A robot arm's shoulder and elbow each need a striker that ends the swing. One design serves both.

- Seat: a pocket in the aluminium arm, 40.1 × 30.1 mm with 4 mm corners, 6 mm deep. The long side lies along the motion. Two M8 threads, 20 mm apart on the long centre line, lie in its floor.
- From the pocket's floor: the buffer's axis is at 20 mm, and a passing casting at 34 mm.
- The striker meets the buffer, then the rim of its aluminium cup, 23 mm across, from either side, with up to 18.1 kN at the drive's peak torque. In a crash the cup must yield first, at about 240 MPa on the 117 mm² of its rim, which is 28 kN.
- At the elbow, a 4 mm mastering pin passes radially through the striker, 15 mm above the pocket's floor, into a rib that lies 18 mm from the striker's centre.
- Renewable from outside.
- 600 a year.

The striker is a plain block, 40 × 30 × 31 mm, milled from C45. Steel is needed because the cup's rim presses on it at up to 240 MPa and must be the part that yields.

The block fills the pocket with 0.1 mm of play, so the pocket's walls back up the screws' friction against the blow. It stands 25 mm out of the arm, which covers nearly all of the cup and leaves 3 mm to the casting that passes. The force acts 14 mm above the arm's face: in a crash, 28 kN × 14 mm on a 30 × 40 mm section, less the two screw holes, gives about 53 MPa.

Two M8 screws hold it. Their heads are sunk 9 mm, so nothing stands out toward the casting. A reamed 4 mm hole runs through the 30 mm side between the screws for the mastering pin. Both joints get this hole, so there is only one spare part to stock.

The model, in OpenSCAD:

```openscad
// Stop block.

$fn = 96;
eps = 0.01;

CLEARANCE = 9;  // M8
COUNTERBORE = 14;
ZERO_D = 4;

STOP_BLOCK = [40, 30];
STOP_CORNER = 4;
STOP_FACE_Y = 47;
STOP_SEAT_Y = 78;
J3_ZERO_Y = 63;
STOP_BOLTS = [[-10, 0], [10, 0]];
STOP_GRIP = 22;

height = STOP_SEAT_Y - STOP_FACE_Y;

module plate(size, corner) {
    offset(r = corner)
        square([size.x - 2 * corner, size.y - 2 * corner], center = true);
}

// A clearance hole up from z = 0, with a counterbore that bears the head at grip.
module bolt_hole() {
    translate([0, 0, -eps])
        cylinder(d = CLEARANCE, h = height + 2 * eps);
    translate([0, 0, STOP_GRIP])
        cylinder(d = COUNTERBORE, h = height - STOP_GRIP + eps);
}

// One of an axis's two reamed seats, which a 4 mm mastering pin or two-pin gauge enters in one position only.
module zero_seat(through) {
    rotate([90, 0, 0])
        cylinder(d = ZERO_D, h = through + 2 * eps, center = true);
}

difference() {
    linear_extrude(height)
        plate(STOP_BLOCK, STOP_CORNER);

    for (spot = STOP_BOLTS)
        translate(spot)
            bolt_hole();

    // the pin passes through it into the elbow's rib
    translate([0, 0, STOP_SEAT_Y - J3_ZERO_Y])
        zero_seat(STOP_BLOCK.y);
}
```
